**Top cross member at the end of a container with a generator set inside**

It ties the two upper corner fittings together, closes the end opening at the top and carries the edge of the roof. Measure lengthwise from the container's end, and heights from its underside.

- Corner fittings: 2,114 mm apart.
- End opening: its top edge is at 2,778. Doors or a louvre stand below, with their faces 58 in from the end.
- Door locks: at one end four keepers are welded on at height 2,818, flush with the doors' faces. They stand out 46.
- Roof sheet: its underside is at 2,858, and it begins 178 in from the end. It needs a seat to be welded to.
- Load: 3 kN on the roof, at worst at mid-length.
- Exposed to weather, painted.
- Quantity: 120 a year.

Two faces set the width. The front must be flush with the doors, 58 mm from the container's end, so that the keepers reach out to 12 mm from the end and no further. The back must pass under the roof sheet, which begins at 178. At 160 mm wide the header ends at 218 and reaches 40 mm under the sheet.

Its height of 80 mm fills the space between the end opening and the roof.

I use box section of S355 with a 4 mm wall, sawn to 2,114 mm. It offers flat faces to keepers, roof and door seal alike, and needs no tooling for 120 a year.

With 3 kN at mid-length and the ends taken as free to turn, the moment is 3,000 x 2,114 / 4 = 1.59 kN m. Over a section modulus of 51 cm³ that is about 31 MPa.

The part in FreeCAD (millimetres):

```python
"""End header.

x = 0 is the middle of its width, 138 from the container's end;
z = 0 is its underside, at height 2,778.
"""

import FreeCAD as App
import Part
from FreeCAD import Vector


def both(half):
    return (-half, half)


WIDTH = 2438
HEIGHT = 2896
CORNER_Y = 162
CORNER_Z = 118
CEILING = HEIGHT - CORNER_Z
ROOF = 2858
ROOF_DEEP = ROOF - CEILING
END_LONG = WIDTH - 2 * CORNER_Y
TOP_WALL = 4
HEADER_WIDE = 160


def block(x, y, z, radius):
    """A block between the given limits, with its edges along Y rounded."""
    box = Part.makeBox(
        max(x) - min(x), max(y) - min(y), max(z) - min(z),
        Vector(min(x), min(y), min(z)),
    )
    edges = [e for e in box.Edges if abs(e.Curve.Direction.y) > 0.5]
    return box.makeFillet(radius, edges)


x = HEADER_WIDE
y = END_LONG
z = ROOF_DEEP
wall = TOP_WALL

outer = block(both(x / 2), both(y / 2), (0, z), 2 * wall)
inner = block(both(x / 2 - wall), both(y / 2), (wall, z - wall), wall)

result = outer.cut(inner)
Part.show(result)
```
